This flange joins a robot joint's output to the next limb. Peak torque is 82 N m. Datum z = 0: the limb's seat, z into the joint.

- Limb: neck bore Ø79, 8.6 deep; 16 radial M3 countersunk screws, 3.9 from the seat; a 3 mm dowel at radius 36, 4 mm into each part.
- The joint's housing turns past at z 9.
- Seal lip Ø62, z 9 to 13, greased.
- Crossed roller bearing: inner ring Ø50 to 64, starting at z 13.5.
- Steel hub behind it, face at z 15.7: eight M4 threads, 5.9 deep, and two 3 mm dowels, all at radius 20. The hub's Ø56 collar holds the ring's far side. The screws must clamp the ring, not the hub's face.
- Eight wires leave a Ø14 tube on the axis and spread toward the limb.
- 1,200 a year.

Torque passes by friction on the bearing's inner ring, so the screws' force must all land there. The Ø62 shoulder bears on the ring at z 13.5. A Ø49.96 pilot enters it and stops at 15.5, 0.2 short of the hub. Eight M4 at 3 N m give about 3.75 kN each. The hub's collar is the smaller of the two faces on the ring. With friction of 0.15 at its mean radius of 26.5 mm, it passes 119 N m, against 82.

The Ø78.99 spigot fits the neck with 0.01 of play and ends at 8.5, clear of the turning housing. Its threads lie at 4.0 while the countersinks lie at 3.9, so the screw heads pull it onto the seat.

A Ø50 dish, 4.5 deep, takes the M4 heads and lets the wires spread; the 14 mm bore has a 1.5 mm chamfer where they leave.

It is turned from 7075 bar for the threads' sake and hard anodised, since a rubber lip runs on it. Spigot, seal track and pilot come from one chucking, so they run true together.

The part in build123d (millimetres):

```python
"""Output flange 20."""

from math import cos, radians, sin
from types import SimpleNamespace as Sizes
from build123d import *

PITCH = {2: 0.4, 2.5: 0.45, 3: 0.5, 4: 0.7, 5: 0.8, 6: 1, 8: 1, 11: 1, 16: 1.5}
CLEAR = {2: 2.2, 2.5: 2.7, 3: 3.2, 4: 4.3, 5: 5.3, 6: 6.6}
RUN_OUT = 3  # pitches of core hole under a blind thread
LEAD_IN = 0.4
SLIP = 0.04
TIGHT = 0.02
CENTRING = 0.01
NECK_PITCH = 9
NECK_WALL = 3.5
BAND_WALL = 1.5
RADIAL_Z = 4
RADIAL_THREAD = 6
DOWEL = 3
DOWEL_HOLE = 4.5
DOWEL_INSET = 3.5
SPIGOT_WALL = 7.5
NUT_LENGTH = 4.5
SEAL_WIDTH = 4
HUB_COLLAR = 3
CUP_PILOT = 1.5
FLANGE_PILOT = 2
DISH_DEPTH = 4.5
WIRE_MOUTH = 1.5
TUBE_STOP = 0.8
CLAMP_GAP = 0.2  # between output flange and hub, so that their screws bear on the inner ring alone
TIE_POSTS, POST_THREAD = {17: (0, 11.5, DISH_DEPTH), 14: (-4.5, 7.8, DISH_DEPTH)}, 7  # by joint size, the place of a tapped hole for a post that the wires are tied to, and its depth; size 20 has none
THIN_BEARING = 4
PRELOAD_WASHER = 1
CAM_PILOT = 2.5
CAM_WEB = 3
PLATE = 4.5
PLATE_LIP = 0.8
REGISTER_STEP = 0.5
FRICTION = 1.2
WAVE = 0.8
SHAFT_FLAT = 0.6
STAR = 1
BOARD = 1.6
BOARD_POST = 8
BRACKET_POST = 11
READER = 1
AIR_GAP = 0.4
CODE_RING = 1.5
TUBE_SINK = 2
HOLDER_WALL = 4


def joint_sizes(**given):
    """A joint size with its stations. z runs from the output to the lid, and the side port lies along +x at z = 0."""
    s = Sizes(**given)
    s.neck = s.port - 2 * BAND_WALL
    s.spigot = s.neck - 2 * NECK_WALL
    s.dowel_r = s.spigot / 2 - DOWEL_INSET
    s.pocket, s.pocket_z, s.pocket_x = s.spigot - 10, 2.5, s.gear / 2 + 3  # cable room in the port
    s.nut = s.roller[1] + 2
    s.z_flange = -s.front - NECK_PITCH
    s.z_roller = -s.front + NUT_LENGTH
    s.z_collar = s.z_roller + s.roller[2]
    s.z_hub = s.z_roller + FLANGE_PILOT + CLAMP_GAP
    s.z_tube = s.z_hub + TUBE_STOP
    s.z_cup = s.z_collar + HUB_COLLAR - CUP_PILOT
    s.z_wall = s.z_cup + s.cup
    s.z_spline = s.z_wall - s.spline
    s.z_cam = s.z_wall - CAM_PILOT - CAM_WEB
    s.z_lip = s.z_wall + SEAL_WIDTH + 1
    s.z_thin = s.z_lip + PRELOAD_WASHER
    s.z_boss = s.z_thin + THIN_BEARING - 0.5
    s.z_back = s.z_wall + s.bulkhead
    s.z_stack = s.z_back + 1 + s.coils
    s.z_rotor = s.z_stack - 1
    s.z_ledge = s.z_stack + s.stack + 6
    s.z_plate = s.z_ledge + PLATE
    s.z_brake = s.z_plate - PLATE_LIP
    s.z_ball = s.z_brake - s.ball[2]
    s.z_flats = s.z_brake - 0.3
    s.z_wave = s.z_brake + 2 * FRICTION + STAR
    s.z_board = s.z_plate + BOARD_POST
    s.z_parts = s.z_board + BOARD
    s.z_motor_code, s.z_output_code = s.z_board - READER - AIR_GAP, s.z_parts + READER + AIR_GAP  # the coded faces of the encoder rings
    s.z_clip = s.z_motor_code - CODE_RING - s.clip[1]
    s.shim = round(s.z_clip - s.z_wave - WAVE, 1)
    s.z_bracket = s.z_parts + BRACKET_POST
    s.z_land = s.z_plate + s.pillar
    s.tube_length = round(s.z_bracket - TUBE_SINK - s.z_tube)
    s.flats = s.ball[0] - 2 * SHAFT_FLAT
    s.cam_r = (s.thin[0] + s.tube + 1) / 4
    s.pin_r, s.lead_r = s.lid_r - 3, s.post_r + 2
    s.register = s.gear + REGISTER_STEP
    s.holder, s.holder_r = s.steady[1] + 2 * HOLDER_WALL, (s.steady[1] + HOLDER_WALL) / 2
    s.terminal_r = max(s.lead_r - 10, s.code / 2 + 4.5)
    return s


SIZE_20 = joint_sizes(
    size=20, front=55, top=59.5, nose=91, belly=94, tail=91, port=89, seat=51, split=42, slant=8, edge=6, blend=4, disc=62, lid_r=38,
    bore=86, lid_bore=86, radial=16, roller=(50, 80, 13), seal=(62, 70), dish=50, screw=4, flange_screws=(8, 20), cup_screw=5, cup_screws=(8, 12.5),
    gear=70, teeth=50.8, cup=29, boss=(33, 4), spline=7.5, spline_screws=(16, 31), tube=16, thin=(25, 32), ball=(20, 32, 7), clip=(19, 1.2),
    bulkhead=6.5, stack=10, coils=5, stator_bore=51, rotor_bore=40, plate_r=39, post_r=38, board=84, pillar=29, plug_r=28,
    hub_dowel=(3, 8), hub_dowels=(2, 20), tube_bore=14, tube_seal=(16, 26), grommet=(3.5, 12), port_wires=8, tube_wires=8, onward_amps=5,
    code=34.5, pole=1.5, steady=(20, 27), shim_d=28, brake_plug=(27.3, 90))
DOWN = (Align.CENTER, Align.CENTER, Align.MAX)
FLIP = Rot(180, 0, 0)


def polar(r, angle, z=0):
    return Vector(r * cos(radians(angle)), r * sin(radians(angle)), z)


def circle_of(count, r, z=0, half_step=False):
    return [Pos(polar(r, (k + half_step / 2) * 360 / count, z)) for k in range(count)]


def outward(r, angle, z):
    """A place whose z points away from the axis."""
    return Rot(0, 0, angle) * Pos(r, 0, z) * Rot(0, 90, 0)


def radial_places(s, r, z=RADIAL_Z):
    return [outward(r, (k + 0.5) * 360 / s.radial, z) for k in range(s.radial)]


def outline(*corners):
    """Half section through corners (diameter, z); a third number chamfers that corner."""
    spots, points = [Vector(corner[0] / 2, corner[1]) for corner in corners], []
    for k, (corner, spot) in enumerate(zip(corners, spots)):
        beside = (spots[k - 1], spots[(k + 1) % len(spots)])
        points += [spot + (other - spot).normalized() * corner[2] for other in beside] if len(corner) > 2 else [spot]
    with BuildSketch(Plane.XZ) as half:
        with BuildLine():
            Polyline(*points, close=True)
        make_face()
    return half.sketch


def bored(places, d, depth):
    with Locations(*places):
        Cylinder(d / 2, depth, align=DOWN, mode=Mode.SUBTRACT)


def tapped(places, d, depth):
    bored(places, d, depth)
    bored(places, d - PITCH[d], depth + RUN_OUT * PITCH[d])


def spigot_holes(s, at, through=False):
    """Threads and dowel hole in the inner half of a coupling."""
    places = [at * place for place in radial_places(s, s.spigot / 2)]
    if through:
        bored(places, 3, SPIGOT_WALL + 1)
    else:
        tapped(places, 3, RADIAL_THREAD)
    bored([at * Pos(s.dowel_r, 0) * FLIP], DOWEL - TIGHT, DOWEL_HOLE)


s = SIZE_20

spigot, pilot, z_roller = s.spigot - CENTRING, s.roller[0] - SLIP, s.z_roller - s.z_flange
z_end, (pin, pin_length) = z_roller + FLANGE_PILOT, s.hub_dowel
with BuildPart() as part:
    revolve(outline(
        (s.dish, 0, LEAD_IN), (spigot, 0, 0.6), (spigot, NECK_PITCH - 0.5), (s.seal[0], NECK_PITCH - 0.5), (s.seal[0], z_roller, LEAD_IN),
        (pilot, z_roller), (pilot, z_end, LEAD_IN), (s.tube_bore, z_end), (s.tube_bore, DISH_DEPTH, WIRE_MOUTH), (s.dish, DISH_DEPTH)), Axis.Z)
    bored(circle_of(*s.flange_screws, z_end, True), CLEAR[s.screw], z_end)
    bored(circle_of(*s.hub_dowels, z_end), pin + TIGHT, pin_length / 2 + 0.5)
    spigot_holes(s, Pos())
    if s.size in TIE_POSTS:
        tapped([Pos(TIE_POSTS[s.size]) * FLIP], 2.5, POST_THREAD)

result = part.part
```
